A welding robot carries its wire feeder on a flat insulating shelf behind the elbow, and this part holds the shelf to the elbow casting. The casting offers an upright machined face with four M8 threads: A, one 22 mm behind A, one 50 mm below A, and one 22 mm behind and 32 mm below A; 15 mm ahead of A the casting steps outward. The shelf's level underside lies 32 mm above A, starts 7 mm out from the face, and has three M5 threads 44 mm out from it, at 21, 76 and 131 mm behind A. Shelf and feeder weigh 8 kg, centred 126 mm behind A and 69 mm out, and the arm's hardest moves raise their load to 320 N. Spatter and dust reach the part; 400 are needed a year.

The upright face and the level shelf meet at a right angle, so one folded plate joins them with no weld. I cut it by laser from 6 mm S235 and fold it once at 9 mm inside radius.

The flange under the shelf is 60 mm wide and 160 long, which takes in all three M5 holes. The load's centre lies 66 mm out from the web's middle: 320 × 66 = 21 N·m. If only 40 mm of web by the screws carries that, it bends to 21 100 / 240 = 88 MPa, under half of yield.

The web is 102 mm deep at the casting, to reach the lowest M8 screw. It tapers to 40 mm at the free end. Little bending is left there, but an end of 22 mm would be too shallow to fold: the 50 mm die that suits this plate and radius needs a leg of about 35 mm, 13 mm more, or the edge slips into the die. Its front edge stops 12 mm ahead of A, 3 mm short of the casting's step.

Holes are 9 mm for M8 and 5.5 mm for M5, which takes up the scatter of the fold. Tumbling breaks the edges, and powder coat keeps off rust.

The model, in OpenSCAD:

```openscad
/* Shelf bracket. Thread A lies at x = -104, y = 12, z = 46; x runs ahead, z up, and -y out from the casting's face. */

$fn = 96;
eps = 1;

J4_Z = 190;  // the level from which SHELF_Z is measured
M5_CLEAR = 5.5;  // holes for ISO 4762 screws
M8_CLEAR = 9;

SHELF_LUG_Y = 12;
SHELF_LUG_SCREWS = [[-104, -4], [-104, 46], [-126, 14], [-126, 46]];  // (x, z)
SHELF_Z = -112;
BRACKET_T = 6;
BRACKET_R = 9;
BRACKET_SCREWS = [for (x = [-235, -180, -125]) [x, -32]];  // (x, y)

BRACKET_TOP = J4_Z + SHELF_Z;
BRACKET_X = [-252, -92];
BRACKET_REACH = -48;
BRACKET_WEB = [[BRACKET_X[0], 38], [-112, -24, 10], [BRACKET_X[1], -24, 6]];  // lower edge of the web, as (x, z); the free end is deep enough for the folding die

function xy(p) = [p[0], p[1]];
function unit(v) = v / norm(v);

// Points of an arc of radius r that rounds corner b between a and c
function fillet(a, b, c, r) =
    let (
        u = unit(a - b),
        w = unit(c - b),
        half = acos(u * w) / 2,
        centre = b + unit(u + w) * r / sin(half),
        s = b + u * r / tan(half) - centre,
        sweep = (cross(u, w) < 0 ? 1 : -1) * (180 - 2 * half),
        n = ceil($fn * abs(sweep) / 360)
    )
    [for (k = [0:n])
        let (q = sweep * k / n)
        centre + [s[0] * cos(q) - s[1] * sin(q), s[0] * sin(q) + s[1] * cos(q)]];

// A face through corners (u, v) or (u, v, radius)
module outline(corners) {
    n = len(corners);
    polygon([for (k = [0:n - 1])
        let (c = corners[k])
        each len(c) == 3
            ? fillet(xy(corners[(k + n - 1) % n]), xy(c), xy(corners[(k + 1) % n]), c[2])
            : [c]]);
}

y = SHELF_LUG_Y;
t = BRACKET_T;
r = BRACKET_R;
top = BRACKET_TOP;

module folded_sheet() {
    translate([BRACKET_X[0], 0, 0])
        rotate([90, 0, 90])
            linear_extrude(BRACKET_X[1] - BRACKET_X[0])
                outline([
                    [y, -30], [y, top, r + t], [BRACKET_REACH, top],
                    [BRACKET_REACH, top - t], [y - t, top - t, r], [y - t, -30]
                ]);
}

module web() {
    translate([0, 20, 0])
        rotate([90, 0, 0])
            linear_extrude(80)
                outline(concat(
                    [[BRACKET_X[0], top + eps]],
                    BRACKET_WEB,
                    [[BRACKET_X[1], top + eps]]
                ));
}

difference() {
    intersection() {
        folded_sheet();
        web();
    }
    for (p = SHELF_LUG_SCREWS)
        translate([p[0], 20, p[1]])
            rotate([90, 0, 0])
                cylinder(d = M8_CLEAR, h = 20);
    for (p = BRACKET_SCREWS)
        translate([p[0], p[1], top - t - eps])
            cylinder(d = M5_CLEAR, h = t + 2 * eps);
}
```
